The work surface of a tool trolley is a tray that must bear 55 kg and keep small parts from rolling off. It drops between four corner posts whose inner faces bound 691.6 x 447.6 mm, with the corners cut at 45 degrees by about 33 mm, and it rests on ledges of the posts. The posts rise 14 mm above those ledges, and so do the sheets along the front and the back; at the left and right ends nothing covers the tray's edge between the posts, and hands rest there. Two stiffeners are welded underneath, 110 mm either side of the middle. Everything is welded and painted as one frame, 3,000 a year, for an oily workshop.

A shallow pan in 1.2 mm DC01 does this in one piece: a floor with a rim turned up on all eight sides. The outline fills the space between the posts, so rim and posts can be welded where they touch. The rim is 14 mm high and ends level with the posts and the front and rear sheets, without a step.

Only the left and right rims stand alone under a resting hand, so only these are hemmed: the edge is turned inward and 6 mm down. The other six stay plain behind their neighbours, which saves folds. Their cut upper edges lie level with those neighbours and still meet a hand that reaches into the tray, so they must be free of burrs and sharp corners.

At this volume the blank is laser cut, then deburred and its edges brushed round. The two hems are formed first, while the sheet is flat; then the rim is folded, corners before the long sides. The floor relies on the two stiffeners for the 55 kg.

The model, in CadQuery:

```python
"""Top."""

import math

import cadquery as cq

FRAME = 1.2
HALF_W, HALF_D, CHAMFER = 347, 225, 34
TRAY_Z = 966
RIM_Z = 980
HEM = 6

inset = FRAME
depth = RIM_Z - TRAY_Z

bend, hem_r = 2 * FRAME, FRAME / 2
hem_z = depth - FRAME - hem_r  # centre height of the rolled hem

margin = inset + bend
floor = (
    cq.Workplane("XY")
    .rect(2 * (HALF_W - margin), 2 * (HALF_D - margin))
    .extrude(FRAME)
    .edges("|Z")
    .chamfer(CHAMFER - margin * (2 - math.sqrt(2)))
)

part = floor
for side in floor.faces("#Z").vals():
    outward, middle = side.normalAt(), side.Center()
    length = side.Area() / FRAME
    plane = cq.Plane(
        origin=(middle.x, middle.y, 0),
        xDir=outward,
        normal=outward.cross(cq.Vector(0, 0, 1)),
    )
    section = (
        cq.Workplane(plane)
        .moveTo(-bend, 0)
        .lineTo(0, 0)
        .tangentArcPoint((bend, bend), relative=False)
    )
    if abs(outward.x) > 0.9:
        section = (
            section.lineTo(bend, hem_z)
            .tangentArcPoint((-FRAME, hem_z), relative=False)
            .lineTo(-FRAME, depth - HEM)
            .lineTo(0, depth - HEM)
            .lineTo(0, hem_z)
            .tangentArcPoint((FRAME, hem_z), relative=False)
        )
    else:
        section = section.lineTo(bend, depth).lineTo(FRAME, depth)
    wall = (
        section.lineTo(FRAME, bend)
        .tangentArcPoint((0, FRAME), relative=False)
        .lineTo(-bend, FRAME)
        .close()
        .extrude(length / 2 - 0.5, both=True)
    )
    part = part.union(wall)

result = part
```
